Please design the front end of a model inflatable boat. It closes the hull and is bonded to the main section on one flat, upright joint; one is needed a year.

Take the joint face and the centre line as datum, with heights from the tube centres there. Two 36 mm tubes arrive 44.5 mm either side, already curving inward and upward. They carry a rub strake 5 mm high and 1 mm proud, which should run on round the bow. Sleeves of 28.6 mm diameter enter each tube by 5 mm. Between the tubes a 4 mm deck arrives with its top 13 mm down, and under it a V bottom with its keel about 29 mm down, which must fair out. A 2 mm sheet bulkhead, 44 mm wide at its foot, stands 5 mm ahead of the joint with its foot 13.3 mm down.

The boat should look like a blunt inflatable with a raised nose. Stay within 90 mm of the joint. The tubes must hold air, in fresh water and with knocks against the bank.

The two tubes have to meet in a blunt nose and stay hollow. They continue their curves for 56 mm, rise another 11.7 mm and join a short cross tube through rounded mitres. With the strake the nose ends 75 mm from the joint, inside the 90 mm allowed.

It is printed in PETG, which bonds well and stands water, and then painted tight. The joint face is flat, so it is the foot for printing, and the nose points up. A round ceiling inside the cross tube would sag and could not be cleared of support. The air space therefore ends in a 45 degree gable, which also thickens the nose where it meets the bank.

The V bottom narrows and climbs until it fades out between the tubes. A notch with 0.2 mm of play each side takes the bulkhead's foot; its front wall slopes at 45 degrees to print. The round back of the cross tube needs support, which is within reach from outside. The tube mouths have thick rims with 29 mm bores for the sleeves.

CAD program (build123d, mm):

```python
"""Bow. The whole hull is drawn, and cut at the joint: x = 256, where the tube centres lie at z = 88.3.
x runs forward from the stern, y to port from the centre line, z up."""

import functools
import math
from build123d import *

HULL_L, TUBE_R = 330, 18
WALL = 1.4  # four beads
TUBE_Y, TUBE_Z = 55, 82
BOW_X = HULL_L - TUBE_R
INSET_X, INSET = 190, 36  # the tubes draw in on a parabola from here to the bow
SHEER_X, SHEER = 175, 18  # and rise on another
STRAIGHT_X = SHEER_X - 5  # where the tubes' straight run ends
STRAKE_H, STRAKE_T = 5, 1  # the rub strake, a raised band round the collar
CORNER, FAN_L = 6, 50  # set-back of the rounded mitres at the bow, and the length over which the sections swing into them
GABLE = 16  # apex of the 45 degree ceiling inside the nose
TRANSOM_X, TRANSOM_T, TRANSOM_TOP = 36, 5, 83
JOINT_X = 256  # the hull is printed on end, so bow and tube ends are sections of their own
SOCKET_R, SOCKET_L, SOCKET_SEAT, RIM_L = 14.5, 4, 1.2, 6  # gluing rims at the hull joints
PLAY, RUNNING_PLAY = 0.2, 0.3  # a side, between printed pieces
LEAD_IN = 0.4
DECK_DROP, DECK_T = 13, 4  # side decks, below the tubes' centre line
KEEL_Z, KEEL_Y = 48, 1.5  # with a narrow flat
CHINE_Y, CHINE_Z = 25.5, 55
BELLY_X, BELLY_Y = 53, 32
FOREFOOT = [(206, KEEL_Z, CHINE_Y, CHINE_Z, BELLY_Y), (226, 50, 25, 56, 32), (246, 55, 23, 59, 31),
            (266, 63, 17, 66, 25), (286, 73, 10, 75, 16), (306, 84.5, 4, 85, 7)]  # x, keel z, chine y and z, top y
BILGE_Z, BILGE_DEPTH, BILGE_X, BILGE_Y = 56.6, 10, 55, 24
LEDGE_X, LEDGE_Y, LEDGE_W = 44, 32, 3
RAKE_X, RAKE = 165, 2.5  # the forward floor rises with the sheer
WELL_DEPTH, WELL_Y, COAMING_T = 5.5, 9.5, 2.4  # the battery's well in the keel, and the wall all round it
GASKET_T, GASKET_SQUEEZE = 3, 0.9  # the forward panel is the well's lid, and presses this foam with 10 N
COAMING_H = BILGE_DEPTH - GASKET_T + GASKET_SQUEEZE
TAB_L, TAB_W, TAB_T, TAB_LAP = 6, 8, 1.2, 3  # its corners, under a gabled lip of the hull, hold the panel's front down
PANEL_L = 81
PANEL_TIP = 26.5
PANEL_GAP = 0.5
AFT_PANEL_TIP = 24.5
BULKHEAD_X = 261
BULKHEAD_T = 2
BULKHEAD_FOOT = 75
BULKHEAD_Y = 22
PIVOT_X = TRANSOM_X + TRANSOM_T / 2
BRACKET_SCREWS = [(side * 5, 76.5) for side in (-1, 1)]  # y, z: 5 above the water
INSERT_D = 3
BATTERY_X = 41
BATTERY = (45, 17, 12)
WELL_AFT, WELL_FRONT = BATTERY_X - BATTERY[0] / 2 - 2, BATTERY_X + BATTERY[0] / 2 - 1  # the ends of the well's floor
WELL_LIP = WELL_FRONT + WELL_DEPTH + COAMING_H  # where its front ramp meets the gasket
POWER_WIRE, POWER_PITCH, POWER_LEAD_Y = 1.4, 1.5, 4  # the pack's lead lies in a notch under the gasket
DOWN = (Align.CENTER, Align.CENTER, Align.MAX)
SIDES = (-1, 1)  # starboard, port
INBOARD = Vector(0, -1, 0)  # from the port tube


def across(x):
    """The plane square to the keel at x, with y and z as its axes."""
    return Plane.YZ.offset(x)


def both_sides(half):
    """A closed outline from the points of its half at positive x."""
    return [*half, *((-u, v) for u, v in reversed(half) if u)]


def tube_centre(x, side=1):
    inset = max(x - INSET_X, 0) / (BOW_X - INSET_X)
    sheer = max(x - SHEER_X, 0) / (BOW_X - SHEER_X)
    return Vector(x, side * (TUBE_Y - INSET * inset**2), TUBE_Z + SHEER * sheer**2)


def tube_axes(x, side=1):
    """Forward, outboard and up at a station of a side tube."""
    forward = (tube_centre(x + 0.1, side) - tube_centre(x - 0.1, side)).normalized()
    up = forward.cross(Vector(0, 1, 0)).normalized()
    return forward, up.cross(forward) * side, up


@functools.cache
def collar_stations():
    """Planes along the port tube and round its mitre at the bow, each with the stretch of the tube's section in it."""
    end, (last, _, bow_up) = tube_centre(BOW_X), tube_axes(BOW_X)
    mitre = last.get_angle(INBOARD) / 2
    fan_x, corner_x = BOW_X - FAN_L, BOW_X - CORNER * last.X
    steps, crowding = 20, 1.3  # the stations close up toward the mitre
    half = []
    for k in range(steps + 1):
        x = STRAIGHT_X + (corner_x - STRAIGHT_X) * math.sin(k / steps * crowding) / math.sin(crowding)
        forward, _, up = tube_axes(x)
        share = max(x - fan_x, 0) / (corner_x - fan_x)
        half.append((tube_centre(x), forward, up, mitre * share**2 * (3 - 2 * share)))
    half = [(centre, forward.rotate(Axis((0, 0, 0), up), -skew), up, skew) for centre, forward, up, skew in half]
    for s in (0.2, 0.4, 0.6, 0.8, 1):
        centre = end + (tube_centre(corner_x) - end) * (1 - s) ** 2 + INBOARD * CORNER * s**2
        half.append((centre, (last + INBOARD).normalized(), bow_up, mitre))
    return [(Plane(c, up.cross(n), n), 1 / math.cos(math.radians(skew))) for c, n, up, skew in half]


def tube_section(plane, radius, stretch=1):
    """With x out of the boat; the outer skin carries the strake."""
    with BuildSketch(plane) as section:
        Ellipse(radius * stretch, radius)
        if radius == TUBE_R:
            Rectangle((radius + STRAKE_T) * stretch, STRAKE_H, align=(Align.MIN, Align.CENTER))
    return section.sketch


@functools.cache
def collar(radius):
    """The U of tubes from the transom forward, solid."""
    sections = [tube_section(plane, radius, stretch) for plane, stretch in collar_stations()]
    with BuildPart() as tubes:
        loft(sections)
        extrude(sections[0], STRAIGHT_X - TRANSOM_X, dir=(-1, 0, 0))
        extrude(sections[-1], 2 * TUBE_R, dir=INBOARD)
        split(bisect_by=Plane.XZ, keep=Keep.BOTTOM)
        mirror(about=Plane.XZ)
    return tubes.part


def joint_places():
    """Middles of the four hull joints, with z along the keel."""
    return [Location(tube_centre(x, side), (0, 90, 0)) for x in (TRANSOM_X, JOINT_X) for side in SIDES]


@functools.cache
def joint_socket():
    """The room for a sleeve, to both sides of a joint: lead-in, bore and conical seat."""
    bore = SOCKET_R - SOCKET_SEAT
    with BuildPart() as room:
        with BuildSketch(Plane.XZ):
            half = [(SOCKET_R, LEAD_IN), (SOCKET_R, SOCKET_L), (bore, SOCKET_L + SOCKET_SEAT), (bore, RIM_L), (0, RIM_L)]
            Polygon(*((r, -z) for r, z in reversed(half)), (SOCKET_R + LEAD_IN, 0), *half, align=None)
        revolve(axis=Axis.Z)
    return room.part


@functools.cache
def tube_room():
    """The air in the tubes, less the gluing rims and the gabled ceiling of the nose."""
    inside, rim_r, reach = collar(TUBE_R - WALL), SOCKET_R - SOCKET_SEAT, 11
    with BuildPart() as rim:
        with BuildSketch(Plane.XZ):
            Polygon((rim_r, -RIM_L), (rim_r + reach, -RIM_L - reach), (rim_r + reach, RIM_L), (rim_r, RIM_L), align=None)
        revolve(axis=Axis.Z)
    with BuildPart() as room:
        add(inside)
        with Locations(*joint_places()):
            add(rim.part, mode=Mode.SUBTRACT)
        with BuildSketch(Plane.XZ):
            with Locations((BOW_X, TUBE_Z + SHEER)):
                Polygon((GABLE - TUBE_R, -TUBE_R), (TUBE_R, -TUBE_R), (TUBE_R, TUBE_R), (GABLE - TUBE_R, TUBE_R), (GABLE, 0), align=None)
        extrude(amount=TUBE_Y, both=True, mode=Mode.SUBTRACT)
    return room.part


FORE_FLOOR = Location((RAKE_X, 0, BILGE_Z), (0, -RAKE, 0))  # on the bilge floor, where it starts to rise
PANEL = FORE_FLOOR * Location((0, 0, BILGE_DEPTH))
AFT_FLOOR = Plane((RAKE_X, 0, 0), (-1, 0, 0), (0, 0, 1))  # from there toward the transom


def floor_outline(plane, aft, front, half, tip):
    """Straight sides from aft to x = front / 3, which draw in on arcs to a square front."""
    with BuildSketch(plane) as outline:
        with BuildLine():
            for side in SIDES:
                Line((aft, side * half), (front / 3, side * half))
                TangentArc((front / 3, side * half), (front, side * tip), tangent=(1, 0))
            Line((aft, -half), (aft, half))
            Line((front, -tip), (front, tip))
        make_face()
    return outline.sketch


@functools.cache
def bilge_room():
    """The bay for the electrics, with the rebate for the floor panels round its top, and the slot for the forward panel's tab.
    Stood on its stern, the boat drains over the bay's aft slope and through the aft panel's notch."""
    floor, ledge = Plane(FORE_FLOOR), Plane(PANEL)
    aft_ledge, well_y, rebate_h = AFT_FLOOR.offset(BILGE_Z + BILGE_DEPTH), LEDGE_Y - LEDGE_W, 6
    front, aft, aft_tip = PANEL_L + PANEL_GAP, RAKE_X - LEDGE_X, AFT_PANEL_TIP + PANEL_GAP
    slot, lip = TAB_W / 2 + RUNNING_PLAY, PANEL_L + TAB_L - TAB_LAP
    aft_bay = [floor_outline(AFT_FLOOR.offset(BILGE_Z), 0, RAKE_X - BILGE_X, BILGE_Y, BILGE_Y - 1),
               floor_outline(aft_ledge, 0, aft - LEDGE_W, well_y, aft_tip - 2)]
    aft_rebate = floor_outline(aft_ledge, 0, aft, LEDGE_Y, aft_tip)
    well = [floor_outline(floor, -1, front - LEDGE_W - BILGE_DEPTH, BILGE_Y, PANEL_TIP - 6),
            floor_outline(ledge, -1, front - LEDGE_W, well_y, PANEL_TIP - 2)]
    rebate = [floor_outline(ledge, -1, front, LEDGE_Y, PANEL_TIP + PANEL_GAP),
              floor_outline(ledge.offset(rebate_h), -1, front + rebate_h, LEDGE_Y, PANEL_TIP)]
    with BuildPart() as room:
        loft(aft_bay)
        extrude(aft_rebate, rebate_h, dir=(0, 0, 1))
        loft(well)
        loft(rebate)
        with Locations(PANEL * Location((PANEL_L, 0, 0))):
            Box(TAB_L + PANEL_GAP, 2 * slot, TAB_T + PLAY, align=(Align.MIN, Align.CENTER, Align.MIN))
        with BuildSketch(ledge):
            Polygon((PANEL_L, -slot), (lip, -slot), (lip + slot, 0), (lip, slot), (PANEL_L, slot), align=None)
        extrude(amount=rebate_h)
    return room.part


@functools.cache
def battery_well():
    """On the forward floor: the coaming, and the room inside it, sunk into the keel. Both slope at 45 degrees where they overhang in print.
    What runs in at the panel's front edge stops at the gasket, and a gutter leads it past the coaming into the bilge."""
    haunch, gutter, heel, toe = 2.5, 2, WELL_AFT - COAMING_T, WELL_LIP + COAMING_T + PLAY
    with BuildPart() as coaming:
        with BuildSketch(Plane.XZ):
            Polygon((heel - COAMING_H - 1, -1), (toe, -1), (toe, COAMING_H), (heel, COAMING_H), align=None)
        extrude(amount=WELL_Y + COAMING_T, both=True)
    with BuildPart() as room:
        with BuildSketch(Plane.XZ):
            Polygon((WELL_AFT, -WELL_DEPTH), (WELL_FRONT, -WELL_DEPTH), (WELL_LIP, COAMING_H), (WELL_AFT, COAMING_H), align=None)
        extrude(amount=WELL_Y, both=True)
        with BuildSketch(Plane.YZ):
            Polygon(*both_sides([(WELL_Y - haunch, -WELL_DEPTH), (WELL_Y, haunch - WELL_DEPTH), (WELL_Y, COAMING_H)]), align=None)
        extrude(amount=PANEL_L, mode=Mode.INTERSECT)
        with BuildSketch(Plane.XZ):
            Polygon((WELL_FRONT, COAMING_H), (toe, COAMING_H), (toe + GASKET_T, COAMING_H + GASKET_T), (WELL_FRONT, COAMING_H + GASKET_T), align=None)
        extrude(amount=WELL_Y + COAMING_T + gutter, both=True)
        with Locations((WELL_AFT, POWER_LEAD_Y, COAMING_H)):
            Box(WELL_AFT, 2 * POWER_PITCH, POWER_WIRE, align=DOWN)
    return coaming.part, room.part


def belly_section(x, keel, chine_y, chine_z, top_y):
    with BuildSketch(across(x)) as section:
        top = tube_centre(x).Z - DECK_DROP - DECK_T + 1
        Polygon(*both_sides([(KEEL_Y, keel), (chine_y, chine_z), (top_y, max(top, chine_z + 0.5))]), align=None)
    return section.sketch


@functools.cache
def hull():
    """Tubes, decks, V bottom and transom in one, from the transom to the bow."""
    tubes, air, bilge, socket = collar(TUBE_R), tube_room(), bilge_room(), joint_socket()
    coaming, well = battery_well()
    under = TUBE_Z - DECK_DROP - DECK_T
    midships = FOREFOOT[0][1:]
    run = [belly_section(TRANSOM_X + 2, under + 0.2, CHINE_Y, under + 0.4, BELLY_Y),
           belly_section(BELLY_X, *midships)]
    middle = [belly_section(x, *midships) for x in (BELLY_X, FOREFOOT[0][0])]
    forefoot = [belly_section(*row) for row in FOREFOOT]
    with BuildPart() as bottom:
        for k in range(13):
            centre = tube_centre(STRAIGHT_X + (BOW_X - 2 - STRAIGHT_X) * k / 12)
            with BuildSketch(across(centre.X)):
                with Locations((0, centre.Z - DECK_DROP)):
                    Rectangle(2 * (centre.Y - 3), DECK_T, align=(Align.CENTER, Align.MAX))
        loft()
        with Locations((TRANSOM_X, 0, under)):
            Box(STRAIGHT_X - TRANSOM_X, 2 * (TUBE_Y - 3), DECK_T, align=(Align.MIN, Align.CENTER, Align.MIN))
            Box(TRANSOM_T, 2 * (TUBE_Y - 3), TRANSOM_TOP - under, align=(Align.MIN, Align.CENTER, Align.MIN))
        for sections in (run, middle, forefoot):
            loft(sections)
        add(bilge, mode=Mode.SUBTRACT)
        with Locations(FORE_FLOOR):
            add(coaming)
            add(well, mode=Mode.SUBTRACT)
        with BuildSketch(Plane.XZ):
            with Locations((BULKHEAD_X, BULKHEAD_FOOT)):
                Polygon((-PLAY, 0), (BULKHEAD_T + PLAY, 0), (BULKHEAD_T + PLAY + 3, 3), (-PLAY, 3), align=None)
        extrude(amount=BULKHEAD_Y + PLAY, both=True, mode=Mode.SUBTRACT)
        with Locations(across(PIVOT_X)):
            with Locations(*BRACKET_SCREWS):
                Cylinder(INSERT_D / 2, TRANSOM_T, mode=Mode.SUBTRACT)
    with BuildPart() as whole:
        add(tubes)
        add(bottom.part)
        add(air, mode=Mode.SUBTRACT)
        with Locations(*joint_places()):
            add(socket, mode=Mode.SUBTRACT)
    return whole.part


whole = hull()
with BuildPart() as part:
    add(whole)
    split(bisect_by=across(JOINT_X), keep=Keep.TOP)

result = part.part
```
